- Leads a flat servo cable out through a metal case wall, protects it from bending and keeps dust out.
- Cable: three cores side by side, each 1.4 mm, bonded in this part.
- Datum: outer face of the wall, on the cable's centre. Wall 1.7 mm thick; its notch closes to 5.8 × 3.1 mm as the two case halves are screwed together.
- Inside: a flat seat 10.2 mm wide; floor 2.05 mm below the centre, circuit board 2.25 mm above it, 1.85 mm free along the cable, up to a 0.2 mm insulating sheet on the floor.
- Outside: the servo's underside is 2.85 mm below the centre.
- A 10 N pull must not reach the solder joints. Vibration, sunlight, motor warmth.
- 1,500 a year.

The part must be squeezed, bend with the cable and stand warmth and sunlight, so it is moulded in silicone round a blade that forms the 4.2 × 1.4 mm hole.

The neck is 3.5 mm high in a 3.1 mm notch. Less the hole, 2.1 mm of rubber gives way by 0.4 mm, about a fifth, which seals the notch and grips the cable.

Behind the wall a keeper, 8.6 × 4.1 × 1.6 mm, overlaps the notch all round. It spreads a 10 N pull over 8.6 × 4.1 − 5.8 × 3.1 = 17 mm², or 0.6 MPa. Silicone with a modulus of about 3 MPa gives by a fifth under that, some 0.3 mm of the keeper's 1.6 mm. The keeper alone therefore doesn't keep the pull off the solder joints: the cores must be soldered with at least 0.5 mm of slack behind it. Its height just fits between floor and board.

Outside, a 7.6 × 4.2 mm collar covers the notch and stops the part from being pushed in. A 4.6 mm sleeve tapers from 3 to 2.6 mm high, so the cable bends gradually and not at the wall's edge.

The model, in FreeCAD:

```python
"""Strain relief. x = 0 is the end face of the case; the lead runs along x."""

import math

import FreeCAD as App
import Part
from FreeCAD import Vector

LENGTH = 40.5
LEAD_IN = 0.3
ROOM_L = 38.8
LIP_INSET = 0.85
LEAD_WALL = ROOM_L / 2 - LIP_INSET  # inner face of cover and middle case at the lead's end
CORE_D = 1.4
COLLAR_L, COLLAR_H, SLEEVE_L, SLEEVE_H, SLEEVE_TIP_H = 1.4, 4.2, 4.6, 3, 2.6
COLLAR_W, SLEEVE_W, SLEEVE_TIP_W = 7.6, 6, 5.6
NECK_W, NECK_H, NECK_R, KEEPER_W, KEEPER_H, KEEPER_L = 5.8, 3.5, 0.8, 8.6, 4.1, 1.6  # the keeper bears on the wall all round the notch


def lead_section(x, width, height, radius):
    y, z = width / 2, height / 2
    a, b = y - radius, z - radius
    d = radius * math.sqrt(0.5)
    return Part.Wire([
        Part.LineSegment(Vector(x, -a, -z), Vector(x, a, -z)).toShape(),
        Part.Arc(Vector(x, a, -z), Vector(x, a + d, -b - d), Vector(x, y, -b)).toShape(),
        Part.LineSegment(Vector(x, y, -b), Vector(x, y, b)).toShape(),
        Part.Arc(Vector(x, y, b), Vector(x, a + d, b + d), Vector(x, a, z)).toShape(),
        Part.LineSegment(Vector(x, a, z), Vector(x, -a, z)).toShape(),
        Part.Arc(Vector(x, -a, z), Vector(x, -a - d, b + d), Vector(x, -y, b)).toShape(),
        Part.LineSegment(Vector(x, -y, b), Vector(x, -y, -b)).toShape(),
        Part.Arc(Vector(x, -y, -b), Vector(x, -a - d, -b - d), Vector(x, -a, -z)).toShape(),
    ])


WALL_T = LENGTH / 2 - LEAD_WALL

collar = Part.Face(lead_section(0, COLLAR_W, COLLAR_H, NECK_R)).extrude(Vector(COLLAR_L, 0, 0))
collar = collar.makeChamfer(LEAD_IN, [e for e in collar.Edges if e.CenterOfMass.x > COLLAR_L - 1e-4])
sleeve = Part.makeLoft([
    lead_section(COLLAR_L, SLEEVE_W, SLEEVE_H, NECK_R),
    lead_section(COLLAR_L + SLEEVE_L, SLEEVE_TIP_W, SLEEVE_TIP_H, NECK_R),
], True, False)
neck = Part.Face(lead_section(-WALL_T, NECK_W, NECK_H, NECK_R)).extrude(Vector(WALL_T, 0, 0))
keeper = Part.Face(lead_section(-WALL_T - KEEPER_L, KEEPER_W, KEEPER_H, NECK_R)).extrude(Vector(KEEPER_L, 0, 0))
relief = collar.multiFuse([sleeve, neck, keeper]).removeSplitter()

r = CORE_D / 2
c = 3 * CORE_D / 2 - r
slot = Part.Wire([
    Part.LineSegment(Vector(-LENGTH, -c, -r), Vector(-LENGTH, c, -r)).toShape(),
    Part.Arc(Vector(-LENGTH, c, -r), Vector(-LENGTH, c + r, 0), Vector(-LENGTH, c, r)).toShape(),
    Part.LineSegment(Vector(-LENGTH, c, r), Vector(-LENGTH, -c, r)).toShape(),
    Part.Arc(Vector(-LENGTH, -c, r), Vector(-LENGTH, -c - r, 0), Vector(-LENGTH, -c, -r)).toShape(),
])
relief = relief.cut(Part.Face(slot).extrude(Vector(2 * LENGTH, 0, 0)))

result = relief
Part.show(result)
```
